- Needed: 10 a year of a block that holds four glass vials while a robot arm carries them about.
- Each vial is 35 mm across and 82 mm tall, weighs 90 g full and has a 33 mm cap. A gripper finger needs 30 mm between neighbouring caps.
- The arm may lower a vial 2 mm off centre.
- A handle is fixed at the middle of the front face. Its tongue reaches under the block: 22 mm wide, 34 mm long, 8.4 mm thick, flush with the underside. It has holes for M3 x 10 screws, put in from below, at 10 and 25 mm from the front face. The heads are sunk, with 4.4 mm of tongue above them, so 5.6 mm of each screw enters the block.
- The block stands in a tray 125 x 125 mm inside, tilted 15°.
- Full weight with handle: no more than 10 N, all lifted by the tongue.
- Water-based drips; room at 25 °C.

Finger room sets the pitch. Pockets 70 mm apart leave 37 mm between caps, and four of them fit a block 124 mm square, which has 1 mm of play in the tray.

Each pocket is 37 mm across, 2 mm more than the vial. A 2 mm chamfer widens the mouth to 41 mm, so a vial 2 mm off centre still drops in. At 27 mm deep the pocket holds the lower third, which keeps the vial steady on the slope and leaves 55 mm of the vial standing out.

The underside is recessed for the tongue with 0.2 mm at each side. When the arm lifts, the block tips over the tongue's end: 10 N x 28 / 24 = 12 N on the front screw at most. Two brass M3 inserts take that easily. They sit between the pockets, where the block keeps its full height.

PLA printed upright with 20% infill keeps this thick block light.

The part in build123d (millimetres):

```python
"""Carrier case. x = y = 0 in the block's middle, z = 0 on its underside; the front face is at y = -62."""

from build123d import *

ADD, CUT = Mode.ADD, Mode.SUBTRACT
X, Y, Z = Vector(1, 0, 0), Vector(0, 1, 0), Vector(0, 0, 1)
INSERT_D = 4.0
INSERT_HOLE_L = 7.5
CASE_W = 124
CASE_H = 44
POCKET_D, POCKET_PITCH, POCKET_DEPTH, POCKET_CHAMFER = 37, 70, 27, 2
TONGUE = (22, 34, 8.4)
TONGUE_SCREW_YS = (10, 25)


def frame(origin, z=Z, x=None):
    """A place with its z along the given way."""
    return Plane(origin=origin, x_dir=x or (Y if abs(Vector(z).X) > 0.9 else X), z_dir=z).location


def block(x0, x1, y0, y1, z0, z1, mode=ADD):
    with Locations(((x0 + x1) / 2, (y0 + y1) / 2, (z0 + z1) / 2)):
        Box(abs(x1 - x0), abs(y1 - y0), abs(z1 - z0), mode=mode)


def rod(d, z0, z1, places=(Location(),), mode=ADD):
    """A cylinder from z0 to z1 along the z of each place."""
    with Locations(*[p * Pos(0, 0, (z0 + z1) / 2) for p in places]):
        Cylinder(d / 2, abs(z1 - z0), mode=mode)


def cone(d0, d1, z0, z1, places=(Location(),), mode=ADD):
    with Locations(*[p * Pos(0, 0, (z0 + z1) / 2) for p in places]):
        Cone(d0 / 2, d1 / 2, z1 - z0, mode=mode)


def grid(pitch, count=(2, 2)):
    return [((i - (count[0] - 1) / 2) * pitch[0], (j - (count[1] - 1) / 2) * pitch[1]) for j in range(count[1]) for i in range(count[0])]


TONGUE_INSERTS = [frame((0, y - CASE_W / 2, TONGUE[2]), -Z) for y in TONGUE_SCREW_YS]
POCKETS = [Pos(x, y, CASE_H - POCKET_DEPTH) for x, y in grid((POCKET_PITCH, POCKET_PITCH))]

with BuildPart() as p:
    block(-CASE_W / 2, CASE_W / 2, -CASE_W / 2, CASE_W / 2, 0, CASE_H)
    rod(POCKET_D, 0, POCKET_DEPTH, POCKETS, CUT)
    cone(POCKET_D, POCKET_D + 2 * POCKET_CHAMFER, POCKET_DEPTH - POCKET_CHAMFER, POCKET_DEPTH, POCKETS, CUT)
    block(-TONGUE[0] / 2 - 0.2, TONGUE[0] / 2 + 0.2, -CASE_W / 2, TONGUE[1] + 0.4 - CASE_W / 2, 0, TONGUE[2], CUT)
    rod(INSERT_D, -INSERT_HOLE_L, 0, TONGUE_INSERTS, CUT)

result = p.part
```
